Floor and frame of a two-wheeled toy robot; 60,000 a year. Origin on the ground at centre, front −y, mm.

- Both sides: motor axle z 15; can Ø15, x 7.5–18; gearbox 12 × 10 high, to x 27; clamp landings (19.6, ±11, 15.5); wheel Ø30 × 6.5 at x 26.7.
- Cover posts (±22.3, ±19), tips Ø4.3 ending z 29.8, 2 mm screws from below.
- Main board underside z 31.
- Drum: bore Ø68.1, seat z 4.6, keys 1.2 wide reaching radius 32.8 at 120° and 233°.
- LiPo 36 × 7 × 20 high, y −17.9.
- Speaker Ø20, y 17.9.
- Ball Ø5, y −29; its cap lands at z 9.4.
- Skid stem Ø2.4, y 30.5.
- Upright lamp plates, y −23.2 to −25.4, notched 1.6 wide at x ±13 up to z 11.6.
- Pen sleeve Ø13.1 at centre, keys 2.8 wide at ±y; its pen, up to Ø9.8, passes through the floor.
- Rating label 26 × 9 × 0.2, sunk in the underside, y −15.

A child's lean pushes each wheel up with 26 N.

Nearly every neighbour drops in from above, so all ribs and bosses stand on one 1.8 mm floor and leave the mould in one direction. It is injection moulded in ABS, with ribs 1.3 mm thick at the foot and 0.6° of draft.

Ribs shaped to the can and the gearbox cradle each motor. The wheel load pulls upward, so 4.6 mm bosses give the clamps' screws a deep hold. The floor is cut away 24 mm wide at each wheel, where the tyre's chord is 21.6 mm.

Four 7 mm towers do two jobs. Their tops carry the main board and take the cover's posts, and 4.9 mm wells from below hide the screw heads.

The rim has a radius of 33.9 mm, which leaves 0.15 mm to the drum. The cell's pocket leaves 0.4 mm on each side for swelling. A slotted ring guides the pen sleeve's foot, and a socket with a narrowed lip keeps the ball in.

The model, in CadQuery:

```python
"""Chassis."""

import math
import cadquery as cq

DRAFT = 0.6
RIB, ROOT_R = 1.3, 0.35  # a rib's thickness at its foot, and the blend there
LEAD_IN = 0.3
PLAY = 0.1  # a side, where mouldings locate each other
SHORT_SCREW, LONG_SCREW = 6, 8
PILOT_D, SCREW_HOLE_D, BOSS_D = 1.6, 2.3, 4.6
FOOT_R, FOOT_Z = 35.0, 2.8
KEY_W = 1.2
KEY_ANGLES = (120, 233)
SEAT_RIB_R = 32.8
FACE_Z = 20.7
POST_TIP_D, POST_SINK = 4.3, 1.2
WHEEL_R = 15.0
MOTOR_X = 27.0
CAN_D, CAN_L = 15.0, 10.5
GEARBOX_W, GEARBOX_H, GEARBOX_L = 12.0, 10.0, 9.0
FLOOR_T, CHASSIS_R = 1.8, 33.9
FLOOR_Z = FOOT_Z + FLOOR_T
WELL_X, WELL_W = 22.75, 24.0
TOWER_X, TOWER_Y, TOWER_D, TOWER_BORE, TOWER_CAP = 22.3, 19.0, 7.0, 4.9, 1.6
CAN_RIB_X, CAN_RIB_W, CAN_RIB_Z = (9.8, 14.9), 16.2, 12.0
STOP_RIB_X = MOTOR_X - GEARBOX_L + 2 * PLAY + RIB / 2
WELL_WALL_X = WELL_X - RIB / 2
SOCKET_X, SOCKET_WALL, SOCKET_Z, PEN_HOLE_D = MOTOR_X - GEARBOX_L - CAN_L - PLAY, 1.0, 10.0, 10.0
LABEL_W, LABEL_H, LABEL_R, LABEL_T, LABEL_Y = 26.0, 9.0, 1.5, 0.2, -15.0
GRIP_R = 6.55
GRIP_KEY_W = 2.8
CLAMP_SCREW_X = 19.6
CLAMP_SCREW_Y = 11.0
EAR_SINK = 0.5
CLAMP_BOSS_Z = WHEEL_R + EAR_SINK
BALL_D, BALL_Y = 5.0, -29.0
HOUSING_D, HOUSING_Z, HOUSING_EDGE = 7.9, 1.1, 0.9
PLINTH_L, PLINTH_W, PLINTH_H = 20.0, 6.0, 0.3
BALL_BORE, BALL_BOSS_D, BALL_BOSS_Z = 5.3, 7.5, 9.4
CAP_SCREW_X = 7.4
CAP_T = 3.0
SKID_Y = 30.5
SKID_STEM_D = 2.4
CELL_L = 36.0
CELL_T = 7.0
CELL_Y = -17.9
POCKET_Z, POCKET_BACK_W, POCKET_END_W, CELL_SWELL = 20.0, 26.0, 3.8, 0.4  # the room to swell is on each side
POCKET_BACK_Y = CELL_Y + CELL_T / 2 + CELL_SWELL + RIB / 2
POCKET_FRONT_Y = CELL_Y - CELL_T / 2 - CELL_SWELL - RIB / 2
SPEAKER_D = 20.0
SPEAKER_Y = 17.9
FOAM_T = 1.0
BASKET_H = 2.0
GRILLE_W, GRILLE_PITCH, GRILLE_SLOTS = 1.8, 3.1, (8.0, 13.0, 13.0, 8.0)
BOARD_Z = 31.0
EYE_BOARD_Y = -24.2
EYE_BOARD_BOTTOM = 9.6 - FACE_Z
SLOT_RIB_X = 13.0
SLOT_RIB_Y = -28.5
SLOT_RIB_Z = 14.8
SLOT_NOTCH_H = 2.0
BAFFLE_T = 1.2
TOWERS = [(sx * TOWER_X, sy * TOWER_Y) for sx in (1, -1) for sy in (1, -1)]
CAP_SCREWS = [(sx * CAP_SCREW_X, BALL_Y) for sx in (1, -1)]
SIDES = (0, 180)  # the robot's left, at +x, and its right


def lean(height):
    """How far a drafted wall leans over that height."""
    return height * math.tan(math.radians(DRAFT))


def turned(*corners, angle=360):
    """A half section from (radius, height) corners, revolved about Z."""
    return cq.Workplane("XZ").polyline(corners).close().revolve(angle, (0, 0, 0), (0, 1, 0))


def rib(x, y, width, depth, top):
    """A drafted rib on the chassis floor, blended at its foot."""
    foot = cq.Workplane("XY", origin=(x, y, FLOOR_Z))
    wall = foot.rect(width, depth).extrude(top - FLOOR_Z, taper=DRAFT)
    blend = (
        cq.Workplane("XY", origin=(x, y, FLOOR_Z))
        .rect(width + 2 * ROOT_R, depth + 2 * ROOT_R)
        .extrude(ROOT_R + 0.1, taper=45)
    )
    return wall.union(blend)


def boss(x, y, diameter, bottom, top):
    """A drafted post, of that diameter at its foot, where it is blended."""
    r = diameter / 2
    return (
        cq.Workplane("XZ", origin=(x, y, 0))
        .moveTo(r + ROOT_R, bottom)
        .radiusArc((r, bottom + ROOT_R), ROOT_R * 1.1)
        .lineTo(r - lean(top - bottom), top)
        .lineTo(0, top)
        .lineTo(0, bottom)
        .close()
        .revolve(360, (0, 0, 0), (0, 1, 0))
    )


def pilot_hole(depth):
    """The hole for a thread-forming screw, from z = 0 down, with its lead-in."""
    mouth = PILOT_D / 2 + lean(SHORT_SCREW / 2)
    return turned((0, 0), (mouth + LEAD_IN, 0), (mouth, -LEAD_IN), (mouth - lean(depth), -depth), (0, -depth))


def motor_room(play=0.0):
    """What the left motor takes out of the ribs of its cradle and, with play, of its clamp."""
    joint = (MOTOR_X - GEARBOX_L, 0, WHEEL_R)
    can = cq.Workplane("YZ", origin=joint).circle(CAN_D / 2 + play).extrude(-CAN_L)
    w, h = GEARBOX_W / 2 + PLAY + play, GEARBOX_H / 2 + play
    gearbox = (
        cq.Workplane("YZ", origin=joint)
        .polyline([(w, -h), (w + lean(2 * h), 0), (w, h), (-w, h), (-w - lean(2 * h), 0), (-w, -h)])
        .close()
        .extrude(GEARBOX_L)
    )
    return can.union(gearbox)


def cradle():
    """The ribs that carry the left motor, with the bosses for its clamp and the wall of the wheel well"""
    ribs = rib(STOP_RIB_X, 0, RIB, 2 * CLAMP_SCREW_Y, WHEEL_R - 2 * PLAY)
    for x in CAN_RIB_X:
        ribs = ribs.union(rib(x, 0, RIB, CAN_RIB_W, CAN_RIB_Z))
    ribs = ribs.union(rib(WELL_WALL_X, 0, RIB, 2 * TOWER_Y, WHEEL_R - 2 * PLAY))
    ribs = ribs.cut(motor_room())
    for y in (CLAMP_SCREW_Y, -CLAMP_SCREW_Y):
        ribs = ribs.union(boss(CLAMP_SCREW_X, y, BOSS_D, FLOOR_Z, CLAMP_BOSS_Z))
        ribs = ribs.cut(pilot_hole(CLAMP_BOSS_Z - FLOOR_Z - 1).translate((CLAMP_SCREW_X, y, CLAMP_BOSS_Z)))
    return ribs


def grip_socket():
    """Guides the foot of the pen grip, whose keys ride in its two slots; its flats stop the motors"""
    bore, flare = GRIP_R + PLAY, lean(SOCKET_Z - FLOOR_Z)
    socket = turned(
        (bore, FLOOR_Z),
        (bore + SOCKET_WALL, FLOOR_Z),
        (bore + SOCKET_WALL - flare, SOCKET_Z),
        (bore + flare + LEAD_IN, SOCKET_Z),
        (bore + flare, SOCKET_Z - LEAD_IN),
    )
    slot = GRIP_KEY_W / 2 + PLAY
    middle = (SOCKET_X + slot) / 2
    halves = (
        cq.Workplane("XY", origin=(0, 0, FLOOR_Z))
        .pushPoints([(middle, 0), (-middle, 0)])
        .rect(SOCKET_X - slot, 4 * SOCKET_X)
        .extrude(SOCKET_Z - FLOOR_Z, taper=DRAFT)
    )
    return socket.intersect(halves)


def cell_pocket():
    """Two walls with a lead-in, and a flat on each front tower: the cell drops in between them, and no tape holds it"""
    half = CELL_T / 2 + CELL_SWELL + lean(POCKET_Z - FLOOR_Z)
    walls = rib(0, POCKET_BACK_Y, POCKET_BACK_W, RIB, POCKET_Z).union(
        rib(0, POCKET_FRONT_Y, CELL_L - 1, RIB, POCKET_Z)
    )
    wide, deep = half + LEAD_IN + PLAY, 4 * LEAD_IN
    narrow = wide - deep / math.tan(math.radians(60))
    lead_in = (
        cq.Workplane("YZ", origin=(0, CELL_Y, POCKET_Z))
        .polyline([(-wide, 0), (-narrow, -deep), (narrow, -deep), (wide, 0)])
        .close()
        .extrude(CELL_L, both=True)
    )
    walls = walls.cut(lead_in)
    for side in (1, -1):
        walls = walls.union(rib(side * (CELL_L / 2 + CELL_SWELL + RIB / 2), -TOWER_Y, RIB, POCKET_END_W, POCKET_Z))
    return walls


well_top = BOARD_Z - POST_SINK - TOWER_CAP
chassis = cq.Workplane("XY", origin=(0, 0, FOOT_Z)).circle(CHASSIS_R).extrude(FLOOR_T)
# Pen hole, skid hole, key notches and speaker grille
chassis = chassis.cut(cq.Workplane("XY", origin=(0, 0, FOOT_Z)).circle(PEN_HOLE_D / 2).extrude(FLOOR_T))
chassis = chassis.cut(
    cq.Workplane("XY", origin=(0, SKID_Y, FOOT_Z)).circle(SKID_STEM_D / 2 + PLAY).extrude(FLOOR_T)
)
for angle in KEY_ANGLES:
    chassis = chassis.cut(
        cq.Workplane("XY", origin=(0, 0, FOOT_Z))
        .center(CHASSIS_R, 0)
        .rect(2 * (CHASSIS_R - SEAT_RIB_R + 2 * PLAY), KEY_W + 2 * PLAY)
        .extrude(FLOOR_T)
        .rotate((0, 0, 0), (0, 0, 1), angle)
    )
for k, length in enumerate(GRILLE_SLOTS):
    y = SPEAKER_Y + (k - (len(GRILLE_SLOTS) - 1) / 2) * GRILLE_PITCH
    chassis = chassis.cut(cq.Workplane("XY", origin=(0, y, FOOT_Z)).slot2D(length, GRILLE_W).extrude(FLOOR_T))
housing = (
    cq.Workplane("XY", origin=(0, BALL_Y, HOUSING_Z))
    .circle(HOUSING_D / 2)
    .extrude(FOOT_Z - HOUSING_Z)
    .faces("<Z")
    .edges()
    .fillet(HOUSING_EDGE)
)
chassis = chassis.union(housing)
# A low plinth to each side of the ball's housing
plinth = (
    cq.Workplane("XY")
    .slot2D(PLINTH_L, PLINTH_W)
    .extrude(PLINTH_H, taper=45)
    .rotate((0, 0, 0), (1, 0, 0), 180)
    .translate((0, BALL_Y, FOOT_Z))
)
chassis = chassis.union(plinth)
# Recess for the rating label
recess = (
    cq.Workplane("XY", origin=(0, LABEL_Y, FOOT_Z))
    .rect(LABEL_W + 0.6, LABEL_H + 0.6)
    .extrude(LABEL_T + 0.05)
    .edges("|Z")
    .fillet(LABEL_R + 0.3)
)
chassis = chassis.cut(recess)
for turn in SIDES:
    chassis = chassis.union(cradle().rotate((0, 0, 0), (0, 0, 1), turn))
for side in (1, -1):
    well = cq.Workplane("XY", origin=(side * (WELL_X + FOOT_R / 2), 0, 0)).box(FOOT_R, WELL_W, 2 * WHEEL_R)
    chassis = chassis.cut(well)
chassis = chassis.union(grip_socket())
# Towers: wells for the case screws, and rests for the main board
for x, y in TOWERS:
    chassis = chassis.union(boss(x, y, TOWER_D, FLOOR_Z, BOARD_Z))
chassis = chassis.union(cell_pocket())
seat_r, hole_depth = POST_TIP_D / 2 + PLAY, POST_SINK + TOWER_CAP + 1
screw_seat = turned(
    (0, 0),
    (seat_r + LEAD_IN, 0),
    (seat_r, -LEAD_IN),
    (seat_r, -POST_SINK),
    (SCREW_HOLE_D / 2, -POST_SINK),
    (SCREW_HOLE_D / 2, -hole_depth),
    (0, -hole_depth),
)
for x, y in TOWERS:
    chassis = chassis.cut(boss(x, y, TOWER_BORE, FOOT_Z, well_top))
    chassis = chassis.cut(screw_seat.translate((x, y, BOARD_Z)))
# Slotted ribs for the eye board and baffle
ledge, slot_y = FACE_Z + EYE_BOARD_BOTTOM + SLOT_NOTCH_H, EYE_BOARD_Y - BAFFLE_T - 2 * PLAY
for x in (SLOT_RIB_X, -SLOT_RIB_X):
    chassis = chassis.union(rib(x, (POCKET_FRONT_Y + slot_y - 1) / 2, RIB, POCKET_FRONT_Y - slot_y + 1, ledge))
    chassis = chassis.union(rib(x, (slot_y + SLOT_RIB_Y) / 2, RIB, slot_y - SLOT_RIB_Y, SLOT_RIB_Z))
# Ball socket, whose lip keeps the ball in, and the bosses for its cap
chassis = chassis.union(boss(0, BALL_Y, BALL_BOSS_D, FLOOR_Z, BALL_BOSS_Z))
for x, y in CAP_SCREWS:
    chassis = chassis.union(boss(x, y, BOSS_D, FLOOR_Z, BALL_BOSS_Z))
chassis = chassis.union(rib(0, BALL_Y, 2 * CAP_SCREW_X, RIB, BALL_BOSS_Z))
r, middle = BALL_BORE / 2, BALL_D / 2
ball_room = (
    cq.Workplane("XZ", origin=(0, BALL_Y, 0))
    .moveTo(0, middle - r)
    .radiusArc((r, middle), -r)
    .lineTo(r + lean(BALL_BOSS_Z - middle), BALL_BOSS_Z)
    .lineTo(0, BALL_BOSS_Z)
    .close()
    .revolve(360, (0, 0, 0), (0, 1, 0))
)
chassis = chassis.cut(ball_room)
for x, y in CAP_SCREWS:
    chassis = chassis.cut(pilot_hole(LONG_SCREW - CAP_T + 0.7).translate((x, y, BALL_BOSS_Z)))
# Two arcs that locate the speaker
r, top = SPEAKER_D / 2 + 0.15, FLOOR_Z + FOAM_T + BASKET_H
arc = turned((r, FLOOR_Z), (r + RIB, FLOOR_Z), (r + RIB - 0.1, top), (r + 0.1, top), angle=80)
for start in (-40, 140):
    chassis = chassis.union(arc.rotate((0, 0, 0), (0, 0, 1), start).translate((0, SPEAKER_Y, 0)))

result = chassis
```
